Outer arm of a robot, 400 a year. Datum: elbow axis at the underside; the arm points to −x.

- Elbow, from below: 95 × 15 mm bearing, 2 mm proud, eight M4 on 83 mm; above it a 72 × 8 mm seal.
- Elbow, from above: 85 × 10 mm gear ring seated at z 48, twelve M4 on 75 mm. It must stand 3 mm out of the motor flange's seat at z 55. Flange: four M5 on 108 mm.
- Tool shaft at x −360: 56 mm bearing ring, its 72 mm flange seated at z 10, six M4 on 64 mm.
- Endless belt at z 36 to 52, from a 76 mm pulley there to a 32 mm pinion at x −196.5.
- Under the pinion, an 85 mm wheel at z 20 to 32, belted to a motor at x −123.8 whose plate rests at z 43.
- Bracket on top: M5 at x −318 and −255, y ±41; two 5 mm dowels pressed in at x −290, y ±41.
- Motor plate on its ledge: M4 at x −136.8 and −111.8, y ±36.
- Also on top: the pinion's bearing carrier, M4 at x −210.5 and −182.5, y ±30; the cover, M4 at x −307 and −97, y ±59.5, and at x 81, y 0; a circuit board, M3 at x −93.5 and −66.5, y ±31; two earth points, M4 at x −66, y ±44.
- Underneath, at y 0: a 5 mm hole at x 75 for the pin that sets the elbow's zero, and one at x −406 for the gauge that sets the tool shaft's height and turn.
- Loads: 127 N m about the elbow; bending, 40 N m by weight and up to 241 N m more at the lift's peak force of 670 N.

The arm must hold two bearing seats 360 mm apart and hide two belt stages between them. I mill it from one 6061-T6 bar, 130 × 55 mm and 503 mm long, so the beam is also the elbow's housing and no joint lies between the seats.

The belts decide which side each pocket opens. The endless belt drops into a channel from above, 22 mm deep with its floor at z 33. The wheel and motor belt go in from below, into a hollow 104 mm wide that leaves 13 mm walls.

Over the wheel, a 10 mm deck remains on both sides of the channel. Further back, the motor's plate rests on a ledge 8 mm thick at z 43, with a 44 mm window for its pulley. A 3 mm recess round the hollow takes a closing plate.

Behind the hollow the bar stays solid round the elbow's bores, where bending and torque are highest.

CAD program (build123d, mm):

```python
"""Outer arm beam."""

import math
from types import SimpleNamespace as Sizes
from build123d import *

LINK_REACH = 540
ARM_REACH = 360
LEAD_IN = 0.5
PITCH = {3: 0.5, 4: 0.7, 5: 0.8, 6: 1, 8: 1.25, 12: 1.75}
TAP_DRILL = {3: 2.5, 4: 3.3, 5: 4.2, 6: 5, 8: 6.8, 12: 10.2}
THREAD_DEPTH = {3: 9, 4: 12, 5: 13, 6: 15, 8: 18, 12: 24}
DRILL_POINT, REAM_STOCK, REAM_RUN = 140, 0.2, 1.5
DOWEL_D = 5
DOWEL_DEPTH = 9
DOWEL_TIGHT = 4.98
SHEET = 3
BAR_W, BAR_H, BAR_CHAMFER, BAR_EDGE, FLUTE_W, FLUTE_DEPTH = 130, 55, 3, 1, 20, 0.6
LINK_Z = 200
LINK_GAP = 2
POCKET_R = 9
ELBOW_HOME_X = 75
QUILL_HOME_X = -46
MOTOR_750 = Sizes(watts=750, torque=2.39, side=80, length=105, flange=8, pilot=70, pcd=90, screw=5, shaft=19, out=35, key=(6, 14, 3.5), brake=False, grams=2400)
MOTOR_400 = Sizes(watts=400, torque=1.27, side=60, length=99, flange=6, pilot=50, pcd=70, screw=4, shaft=14, out=30, key=(5, 12, 3), brake=False, grams=1200)
MOTOR_200 = Sizes(watts=200, torque=0.64, side=60, length=80, flange=6, pilot=50, pcd=70, screw=4, shaft=14, out=30, key=(5, 20, 3), brake=False, grams=820)
MOTOR_100 = Sizes(watts=100, torque=0.32, side=40, length=108, flange=6, pilot=30, pcd=45, screw=3, shaft=8, out=25, key=None, brake=True, grams=650)
BEARING_W = 15
SPLINE_SEAT = 50
SPLINE_PROUD = 3
HUB_SCREW_TURN = 22.5
SHOULDER = Sizes(size=32, ratio=80, kind="cup type", motor=MOTOR_750, screw=5, rated=118, peak=304, speed=300,
                 spline_d=110, spline_w=14, spline_pcd=100, teeth_d=81.28, cup_l=23.8, boss_d=52, boss_t=7, boss_bore=26, boss_pcd=40, input_d=31.4, input_h=6.2,
                 bore=55, outside=120, track=85, inner_pcd=65, outer_pcd=105, sunk=5.4, hub_d=80, hub_thread=13, cavity=86, link_grip=28, relief_d=126,
                 flange_d=136, flange_rim=17, flange_boss=102, flange_room=11, flange_pcd=126, flange_screws=6, flange_turn=30, ring_d=113, motor_ring_d=73, hub_ring=52, seal_d=95)
ELBOW = Sizes(size=25, ratio=50, kind="high-torque cup type (51 N m, 127 peak)", motor=MOTOR_400, screw=4, rated=44, peak=127, speed=540,
              spline_d=85, spline_w=10, spline_pcd=75, teeth_d=63.5, cup_l=21.8, boss_d=40, boss_t=5.5, boss_bore=20, boss_pcd=30, input_d=25.1, input_h=5.2,
              bore=35, outside=95, track=66, inner_pcd=45, outer_pcd=83, sunk=4.4, hub_d=58, hub_thread=9, cavity=66, link_grip=23, relief_d=98,
              flange_d=124, flange_rim=15, flange_boss=78, flange_room=10, flange_pcd=108, flange_screws=4, flange_turn=45, ring_d=90, motor_ring_d=53, hub_ring=32, seal_d=72)
SEAL_Z = BEARING_W + 1
SEAL_W = 8
SHIM_T = 0.15  # friction shims on a joint's output side; none lies on this beam
GT5 = Sizes(pitch=5, land=0.572, back=1.3, groove=3, depth=1.97, tip=0.5)
GT3 = Sizes(pitch=3, land=0.381, back=0.9, groove=1.8, depth=1.17, tip=0.25)
ROLL_BELT = Sizes(form=GT5, width=15, teeth=100, big=48, small=20, span=163.48)
MOTOR_BELT = Sizes(form=GT3, width=9, teeth=108, big=90, small=18, span=72.71)
ARM_Z = LINK_Z + BAR_H + LINK_GAP
BEAM_REAR, BEAM_FRONT, QUILL_X = 88, -415, -ARM_REACH
IDLER_X = QUILL_X + ROLL_BELT.span
ROLL_X = IDLER_X + MOTOR_BELT.span
NOSE_R, NOSE_FLOOR, TAIL_R = 41, 33, 21  # the roll belt's channel, open above
BELLY_FRONT, BELLY_STEP, BELLY_REAR, BELLY_RIM, BEAM_DECK = -306, -174, -76, 13, 10  # the beam is hollow from below
BELLY_W, BEAM_PLATE_W, BEAM_PLATE_SCREW_Y = 104, 114, 42
LEDGE_W, LEDGE_Z, LEDGE_T, LEDGE_FRONT, LEDGE_REAR, LEDGE_WINDOW = 88, 43, 8, ROLL_X - 45, ROLL_X + 26, 44  # the roll motor's seat
RING_D = 56
RING_FLANGE_D = 72
RING_PCD = 64
SPLINE_NUT = Sizes(d=44, length=63, pcd=36, ring_l=30, seat=10, end=1)
SCREW_NUT = Sizes(d=40, length=48, pcd=31, ring_l=28, seat=140, end=106)
BRACKET_W = 96
BRACKET_Y = 41
BRACKET_SCREW_X = (42, 105)
BRACKET_DOWEL_X = 70
LIFT_PLATE = Sizes(front=-35, rear=47, width=BRACKET_W, slot_x=(-22, 16), slot_y=BRACKET_Y, tab_w=18, notch=43, screw_y=BRACKET_Y - 1, screw_z=-17, pilot_play=0)
ROLL_PLATE = Sizes(front=-30, rear=22, width=84, slot_x=(-13, 12), slot_y=36, tab_w=22, notch=-25, screw_y=29, screw_z=16, pilot_play=0.4)
CARRIER_SLOT = (14, 30)
LUG_X = (-307, -97)
LUG_Y = 59.5
REAR_LUG_X = 81
ARM_BOARD = Sizes(length=36, width=72, holes=(13.5, 31), x=-80, stand=20)
ARM_EARTH_AT = (-66, 44)
DOWN = (Align.CENTER, Align.CENTER, Align.MAX)
FLIP = Rot(180, 0, 0)


def polar(pcd, count, start=0):
    turns = [math.radians(start + k * 360 / count) for k in range(count)]
    return [(pcd / 2 * math.cos(a), pcd / 2 * math.sin(a)) for a in turns]


def both_sides(xs, y):
    return [(x, side * y) for x in xs for side in (-1, 1)]


def four(x, y):
    return both_sides((-x, x), y)


def moved(points, dx):
    return [(x + dx, y) for x, y in points]


def on_top(points, z):
    """Places on a face that looks up."""
    return [Pos(x, y, z) for x, y in points]


def underneath(points, z):
    """Places on a face that looks down."""
    return [Pos(x, y, z) * FLIP for x, y in points]


BEAM_PLATE_SCREWS = both_sides((BELLY_FRONT - BELLY_RIM / 2, BELLY_REAR + BELLY_RIM / 2), BEAM_PLATE_SCREW_Y)
BEAM_HOMES = [(ELBOW_HOME_X, 0), (QUILL_X + QUILL_HOME_X, 0)]
RING_SCREWS = polar(RING_PCD, 6, 30)
BRACKET_SCREWS, BRACKET_DOWELS = both_sides(BRACKET_SCREW_X, BRACKET_Y), both_sides([BRACKET_DOWEL_X], BRACKET_Y)
CARRIER_SCREWS, SIDE_LUGS = four(*CARRIER_SLOT), both_sides(LUG_X, LUG_Y)
LUGS = SIDE_LUGS + [(REAR_LUG_X, 0)]
ARM_BOARD_SCREWS = moved(four(*ARM_BOARD.holes), ARM_BOARD.x)
ARM_EARTHS = both_sides(ARM_EARTH_AT[:1], ARM_EARTH_AT[1])
for motor in (MOTOR_750, MOTOR_400, MOTOR_200, MOTOR_100):
    motor.screws = polar(motor.pcd, 4, 45)
for plate in (LIFT_PLATE, ROLL_PLATE):
    plate.slots = both_sides(plate.slot_x, plate.slot_y)
for nut in (SPLINE_NUT, SCREW_NUT):
    nut.screws, nut.top = polar(nut.pcd, 6), nut.end + nut.length
for joint in (SHOULDER, ELBOW):
    joint.output = SPLINE_SEAT - joint.cup_l  # the flexspline's boss
    joint.hub_top = joint.output - SHIM_T
    joint.face = SPLINE_SEAT + joint.spline_w - SPLINE_PROUD  # the motor flange on the housing
    joint.flange_h = SPLINE_SEAT + joint.motor.out - joint.face
    joint.outer_screws, joint.inner_screws = polar(joint.outer_pcd, 8, HUB_SCREW_TURN), polar(joint.inner_pcd, 8)
    joint.boss_screws, joint.spline_screws = polar(joint.boss_pcd, 8, HUB_SCREW_TURN), polar(joint.spline_pcd, 12)
    joint.flange_holes = polar(joint.flange_pcd, joint.flange_screws, joint.flange_turn)


def chamfered(corners):
    """The points of an outline whose corners (a, b, c) are chamfered by c."""
    points = []
    for k, (a, b, *cut) in enumerate(corners):
        for other in (corners[k - 1], corners[(k + 1) % len(corners)]) if cut else ():
            share = cut[0] / math.dist((a, b), other[:2])
            points.append((a + (other[0] - a) * share, b + (other[1] - b) * share))
        points += [] if cut else [(a, b)]
    return points


def half_section(corners):
    """The half section of a round piece, from corners (r, z) or (r, z, chamfer)."""
    return Face(Wire.make_polygon([(r, 0, z) for r, z in chamfered(corners)]))


def rounded(corners):
    """A flat outline from corners (x, y, radius)."""
    with BuildSketch() as outline:
        add(Face(Wire.make_polygon([c[:2] for c in corners])))
        for x, y, radius in corners:
            if radius:
                fillet(outline.vertices().sort_by_distance((x, y, 0))[0], radius)
    return outline.sketch


def oblong(front, rear, width, radius):
    """A rounded rectangle that lies along the x axis."""
    return Pos((front + rear) / 2, 0) * rounded([(x * (rear - front) / 2, y * width / 2, radius) for x, y in ((1, 1), (-1, 1), (-1, -1), (1, -1))])


def chamfered_rectangle(front, rear, low, high, size):
    return Face(Wire.make_polygon(chamfered([(front, low, size), (rear, low, size), (rear, high, size), (front, high, size)])))


def round_cut(corners):
    add(Solid.revolve(half_section(corners), 360, Axis.Z), mode=Mode.SUBTRACT)


def point_length(d):
    return d / 2 / math.tan(math.radians(DRILL_POINT / 2))


def plain_hole(d, depth):
    Cylinder(d / 2, depth, align=DOWN, mode=Mode.SUBTRACT)


def stepped_hole(d, depth, pilot, run):
    """A blind hole whose first drill ran further and left its point."""
    round_cut([(0, 0), (d / 2, 0), (d / 2, -depth), (pilot / 2, -depth), (pilot / 2, -depth - run), (0, -depth - run - point_length(pilot))])


def tapped_hole(size, depth=None):
    stepped_hole(size, depth or THREAD_DEPTH[size], TAP_DRILL[size], 2.5 * PITCH[size])


def dowel_hole(d=DOWEL_TIGHT, depth=DOWEL_DEPTH):
    stepped_hole(d, depth, DOWEL_D - REAM_STOCK, REAM_RUN)


def seat(d, depth):
    """An H7 bore with its lead-in."""
    round_cut([(0, 0), (d / 2 + LEAD_IN, 0), (d / 2, -LEAD_IN), (d / 2, -depth), (0, -depth)])


def bar_section():
    half, flute_r = BAR_W / 2, (FLUTE_W ** 2 / 4 + FLUTE_DEPTH ** 2) / (2 * FLUTE_DEPTH)
    with BuildSketch() as section:
        Polygon(*chamfered([(-half, 0, BAR_EDGE), (half, 0, BAR_EDGE), (half, BAR_H, BAR_CHAMFER), (-half, BAR_H, BAR_CHAMFER)]), align=None)
        with Locations([(side * (half - FLUTE_DEPTH + flute_r), BAR_H / 2) for side in (-1, 1)]):
            Circle(flute_r, mode=Mode.SUBTRACT)
    return section.sketch


def bar_length(front, rear):
    """A length of the extrusion. Its cut ends are chamfered like its lower edges"""
    with BuildPart() as bar:
        extrude(Plane.YZ.offset(front) * bar_section(), rear - front)
        extrude(chamfered_rectangle(front, rear, -BAR_W / 2, BAR_W / 2, BAR_EDGE), BAR_H, both=True, mode=Mode.INTERSECT)
        extrude(Plane.XZ * chamfered_rectangle(front, rear, 0, BAR_H, BAR_EDGE), BAR_W, both=True, mode=Mode.INTERSECT)
    return bar.part


def belt_channel():
    slant = math.asin((NOSE_R - TAIL_R) / ROLL_BELT.span)
    (x1, y1), (x2, y2) = ((x + radius * math.sin(slant), radius * math.cos(slant)) for x, radius in ((QUILL_X, NOSE_R), (IDLER_X, TAIL_R)))
    with BuildSketch() as channel:
        with BuildLine():
            ThreePointArc((x1, y1), (QUILL_X - NOSE_R, 0), (x1, -y1))
            Line((x1, -y1), (x2, -y2))
            ThreePointArc((x2, -y2), (IDLER_X + TAIL_R, 0), (x2, y2))
            Line((x2, y2), (x1, y1))
        make_face()
    return channel.sketch


def ledge_outline():
    return oblong(LEDGE_FRONT, LEDGE_REAR, LEDGE_W, POCKET_R)


def ledge_window():
    """It passes the roll pulley, and clears the tips of the motor's screws."""
    return oblong(ROLL_X - LEDGE_WINDOW / 2, ROLL_X + LEDGE_WINDOW / 2, LEDGE_WINDOW, POCKET_R)


def belly_outline(rear):
    return oblong(BELLY_FRONT, rear, BELLY_W, POCKET_R)


def beam_plate_outline(gap=0):
    return oblong(BELLY_FRONT - BELLY_RIM + gap, BELLY_REAR + BELLY_RIM - gap, BEAM_PLATE_W - 2 * gap, POCKET_R - gap)


BEAM_THREADS = {3: ARM_BOARD_SCREWS, 4: LUGS + moved(CARRIER_SCREWS, IDLER_X) + ARM_EARTHS, 5: ELBOW.flange_holes + moved(BRACKET_SCREWS, QUILL_X)}
LINK, ARM = Pos(0, 0, LINK_Z), Pos(-LINK_REACH, 0, ARM_Z)
SHOULDER.at, ELBOW.at = LINK * FLIP, LINK * Pos(-LINK_REACH, 0, BAR_H)
OVER = Rot(0, 180, 0)  # upside down, with the key still on +y
for joint, turn in ((SHOULDER, 180), (ELBOW, 0)):
    joint.input_at = joint.at * Rot(0, 0, turn)
    joint.motor_at = joint.input_at * Pos(0, 0, SPLINE_SEAT + joint.motor.out) * OVER
ARM_BOARD.at = ARM * Pos(ARM_BOARD.x, 0, BAR_H + ARM_BOARD.stand)

bearing = BEARING_W - LINK_GAP
with BuildPart() as beam:
    add(bar_length(BEAM_FRONT, BEAM_REAR))
    # the roll belt goes in from above, the wheel and the motor's belt from below
    extrude(beam_plate_outline(), SHEET, mode=Mode.SUBTRACT)
    extrude(belly_outline(BELLY_REAR), LEDGE_Z - LEDGE_T, mode=Mode.SUBTRACT)
    extrude(belly_outline(BELLY_STEP), BAR_H - BEAM_DECK, mode=Mode.SUBTRACT)
    for outline, floor in ((belt_channel(), NOSE_FLOOR), (ledge_outline(), LEDGE_Z), (ledge_window(), LEDGE_Z - LEDGE_T)):
        extrude(Pos(0, 0, floor) * outline, BAR_H - floor, dir=(0, 0, 1), mode=Mode.SUBTRACT)
    with Locations(underneath(BEAM_PLATE_SCREWS, SHEET)):
        tapped_hole(3)
    with Locations(underneath(BEAM_HOMES, 0)):
        dowel_hole(DOWEL_D)
    # elbow housing
    with Locations(FLIP):
        seat(ELBOW.outside, bearing)
        plain_hole(ELBOW.cavity, BAR_H)
    with Locations(underneath([(0, 0)], bearing)):
        seat(ELBOW.seal_d, SEAL_Z + SEAL_W - BEARING_W)
    with Locations((0, 0, BAR_H)):
        seat(ELBOW.spline_d, ELBOW.face - SPLINE_SEAT)
    with Locations(underneath(ELBOW.outer_screws, bearing) + on_top(ELBOW.spline_screws, SPLINE_SEAT - LINK_GAP)):
        tapped_hole(ELBOW.screw)
    # seat of the spline nut
    with Locations(underneath([(QUILL_X, 0)], 0)):
        plain_hole(RING_FLANGE_D + 1, SPLINE_NUT.seat)
    with Locations(underneath([(QUILL_X, 0)], SPLINE_NUT.seat)):
        seat(RING_D, NOSE_FLOOR)
    with Locations(underneath(moved(RING_SCREWS, QUILL_X), SPLINE_NUT.seat) + on_top(moved(ROLL_PLATE.slots, ROLL_X), LEDGE_Z)):
        tapped_hole(4)
    # top face
    for size, points in BEAM_THREADS.items():
        with Locations(on_top(points, BAR_H)):
            tapped_hole(size)
    with Locations(on_top(moved(BRACKET_DOWELS, QUILL_X), BAR_H)):
        dowel_hole()

result = beam.part
```
